A prosthetic wrist's tilt is locked by twelve steel dowels that slide together, out of the hand's barrel and into a fixed lug. This part makes them move as one.

All positions are along the tilt axis Y.

- Dowels: 2 mm across, 12 mm long, on a 6 mm radius, every 30° starting at 15°. When locked they run from y = 5.9 to 17.9.
- A 4 mm steel stem on the axis pushes and pulls this part.
- The barrel has a chamber, 17.4 mm across with one round end and open toward the forearm, from y = 1.7 to 9.4. Its end wall, from 9.4 to 13.7, guides the dowels.
- The lug starts at y = 14. The dowels must leave it fully when the button is pressed.
- The locking load, 31 N across each dowel, passes between end wall and lug. This part sees only the push and the return spring.
- Dowels and stem must not work loose.
- 40 a year, used dry.

Since the end wall and the lug take the side load, the carrier only has to hold thirteen pins square. A plain disc does it: 16.8 mm across, so 0.3 mm free of the chamber's wall, and 3.5 mm thick.

The thickness comes from the stroke. The chamber is 7.7 mm deep, so a 3.5 mm disc can move 4.2 mm. That draws the dowel tips from y = 17.9 to 13.7, which is 0.3 mm clear of the lug. It holds only for dowels no longer than 12 mm. Stock ones may be up to 0.5 mm over, and as their inner ends stop at the chamber's floor, such a tip would stay 0.2 mm inside the lug and the wrist would catch. Gauge every dowel, and grind any long one back to 12 mm before it is pressed in.

Dowels and stem are pressed into holes reamed 0.03 mm under their size. Neighbouring dowel holes leave 1.1 mm between them, and the rim outside them is 1.4 mm. I sinter the disc in PA12: it gives enough to take the press fits without cracking. It needs no oil, since the dowels guide it clear of the chamber's wall.

The model, in CadQuery:

```python
"""Pin carrier. It lies in the hand's barrel; its dowels reach through the barrel's end wall into the lug until the button pushes it in.

The tilt axis runs along Y at x = 15, z = 0.
"""

import cadquery as cq

PIN, STOUT = 2, 4  # lock pins; lock stem
TIGHT = -0.03  # reamed bores, on the pin's diameter
LEAD_IN, SPRING_BACK = 0.3, 0.01  # nylon closes a little behind the reamer
TILT_X = 15
STEP = 30
LOCK_R = 6
CARRIER_R = 8.4
CARRIER_Y = (5.9, 9.4)

TILT = cq.Plane(origin=(TILT_X, CARRIER_Y[0], 0), xDir=(1, 0, 0), normal=(0, 1, 0))

carrier = (
    cq.Workplane(TILT)
    .circle(CARRIER_R)
    .circle((STOUT + TIGHT - SPRING_BACK) / 2)
    .polarArray(LOCK_R, STEP / 2, 360, 360 // STEP)
    .circle((PIN + TIGHT - SPRING_BACK) / 2)
    .extrude(CARRIER_Y[1] - CARRIER_Y[0])
)

# a lead-in at each mouth
carrier = carrier.edges("%CIRCLE").filter(lambda e: e.radius() < LOCK_R).chamfer(LEAD_IN)

result = carrier
```
